- The arm pulls one brake line of a model paraglider. Datum: the servo shaft's axis and the outer face of its horn.
- The arm lies flat on the horn and is held by two 2.2 mm tapping screws, 12 and 29 mm from the axis. The horn's own centre screw has a head 5 mm across and 2.1 mm high.
- Swing: from 35 degrees above level to 55 below. The line runs upward, is 1 mm thick and needs 100 mm of travel; pilots want a choice of travel.
- Line pull 2 N in flight; the servo stalls at 0.39 N m.
- Room: a 4 mm bolt, threaded to the head, crosses the arm's plane 64 mm ahead of the axis and 58 mm above it. Its clamp nut starts 4.9 mm outside the horn face, and its next nut inward ends 13 mm inside that face. The ground is 84 mm below the axis.
- Outdoor use; 800 a year, from sheet.

Travel sets the length. The swing moves the line by (sin 35° + sin 55°) = 1.39 times the radius, so 100 mm needs at least 72 mm. The outer hole at 82 mm gives 114 mm. Holes at 72 and 62 mm give 100 and 86 for gentler brakes.

With a tip radius of 5 mm the arm passes 4.4 mm from the bolt at the top and 12 mm above the ground at full brake. Beyond about 36 degrees down, an upright line from the outer hole rubs on this bolt. Lines from the inner holes meet it too, and its bare thread can saw through a line. So the arm must not fly beside the bare bolt. The bolt's designer is asked to put a smooth stainless tube on it, 5 mm outside, 4.1 mm inside and 17 mm long, loose in the 17.9 mm between the two nuts. The line then slides on the tube, and the arm is drawn to suit: it passes 3.9 mm from the tube at the top. The tube goes with the bolt, so the model below draws only the arm.

It is routed from 2 mm phenolic laminate, which leaves 2.9 mm to the clamp nut. At stall the line pulls 4.8 N. At the outer screw that is 4.8 × 53 = 254 N mm on a section 16 mm deep, about 3 MPa. The arm is widest near the screws and tapers to the tip.

A 6.5 mm hole clears the head of the centre screw, so the arm lies flat. The line holes are 2 mm and chamfered on both faces, because a sharp edge would cut the line; this means turning the part over once.

CAD program (CadQuery, mm):

```python
"""Brake arm."""

import math
import cadquery as cq

SHEET = 2
ARM_L = 82
ARM_SHAPE = [(0, 6), (16, 8.8), (ARM_L, 5)]  # place and radius of root, shoulder and tip
ARM_SCREWS, ARM_SCREW_HOLE, ARM_PIVOT_HOLE = (12, 29), 2.3, 6.5
ARM_SPARE_HOLE_AT, ARM_SPARE_HOLE = 20, 5.5
LINE_HOLES, LINE_HOLE, LINE_CHAMFER = (ARM_L - 20, ARM_L - 10, ARM_L), 2, 0.3


def tangent(circle0, circle1):
    """The ends of the upper tangent line of two circles (x, radius)."""
    (x0, r0), (x1, r1) = circle0, circle1
    s = (r0 - r1) / (x1 - x0)
    c = math.sqrt(1 - s * s)
    return (x0 + r0 * s, r0 * c), (x1 + r1 * s, r1 * c)


def tapered(circles):
    """The tangent outline round three circles (x, radius) in a row."""
    (x0, r0), (x1, r1), (x2, r2) = circles
    a, b = tangent(circles[0], circles[1])
    c, d = tangent(circles[1], circles[2])
    return (
        cq.Workplane("XY")
        .moveTo(*a)
        .lineTo(*b)
        .threePointArc((x1, r1), c)
        .lineTo(*d)
        .threePointArc((x2 + r2, 0), (d[0], -d[1]))
        .lineTo(c[0], -c[1])
        .threePointArc((x1, -r1), (b[0], -b[1]))
        .lineTo(a[0], -a[1])
        .threePointArc((x0 - r0, 0), a)
        .close()
    )


arm = (
    tapered(ARM_SHAPE)
    .extrude(SHEET)
    .faces(">Z")
    .workplane(origin=(0, 0, 0))
    .pushPoints([(0, 0)])
    .hole(ARM_PIVOT_HOLE)
    .pushPoints([(ARM_SPARE_HOLE_AT, 0)])
    .hole(ARM_SPARE_HOLE)
    .pushPoints([(x, 0) for x in ARM_SCREWS])
    .hole(ARM_SCREW_HOLE)
    .pushPoints([(x, 0) for x in LINE_HOLES])
    .hole(LINE_HOLE)
)
# the brake line runs over both mouths of its hole
arm = (
    arm.edges("%CIRCLE")
    .filter(lambda e: math.isclose(e.radius(), LINE_HOLE / 2))
    .chamfer(LINE_CHAMFER)
)

result = arm
```
